- Purpose: stiffen the 3 mm steel deck of a delivery robot's chassis where the cabin's front risers stand. One rib each side, 4,000 a year.
- Datum: deck underside; x from the centreline, y rearward from the wheel axis.
- The riser stands on the deck at x 58, y −80, and is screwed from below. It presses down with up to 450 N.
- Posts hold the deck up at x 110, y −153 and at x 190, y 105.
- A hand hole reaches out to x 65, and its rubber trim to x 71.
- The deck's rear flange has its inner face at y 120.
- The main board lies 88 mm below the deck. Its plugs and leads need all but the top 30 mm of that.
- The deck is powder coated once it is complete.

A flat sheet bends easily between its posts, so the rib stands on edge. At 3 × 25 mm its second moment is 3 × 25³ / 12 = 3,900 mm⁴, as much as a strip of the 3 mm deck 1.7 m wide. If it carried the riser's 450 N alone between the posts, the moment would be about 24 N m and the stress 75 MPa, which S235 takes.

It is laser-cut from the deck's own steel and thickness, so it can be stitch-welded on and coated with it. It needs no bend.

The length runs from y −165 to y 111, past both posts and clear of the rear flange. Set at x 76, it clears the trim by 3.5 mm and leaves the riser's screw free for a driver. The depth of 25 mm stays above the leads. The front end tapers to 10 mm.

The part in FreeCAD (millimetres):

```python
"""Deck rib. Stitch-welded on edge under the deck, beside a front riser.

Drawn lying flat: x runs rearward from the wheel axis, y up from the deck's underside, and z across from the rib's middle.
"""

import FreeCAD as App
import Part
from FreeCAD import Vector

PLATE_T = 3
RIB_Y = (-165, 111)
RIB_H = 25


def rounded(corners):
    """A plate with its outline through (x, y, radius)."""
    points = [Vector(x, y, -PLATE_T / 2) for x, y, radius in corners]
    outline = Part.makePolygon(points + points[:1])
    plate = Part.Face(outline).extrude(Vector(0, 0, PLATE_T))
    for x, y, radius in corners:
        if radius:
            corner = Vector(x, y, 0)
            edges = [e for e in plate.Edges if e.CenterOfMass.distanceToPoint(corner) < 0.01]
            plate = plate.makeFillet(radius, edges)
    return plate


rib = rounded([(RIB_Y[0], 0, 0), (RIB_Y[0], -10, 2), (RIB_Y[0] + 40, -RIB_H, 10), (RIB_Y[1], -RIB_H, 3), (RIB_Y[1], 0, 0)])

result = rib
Part.show(result)
```
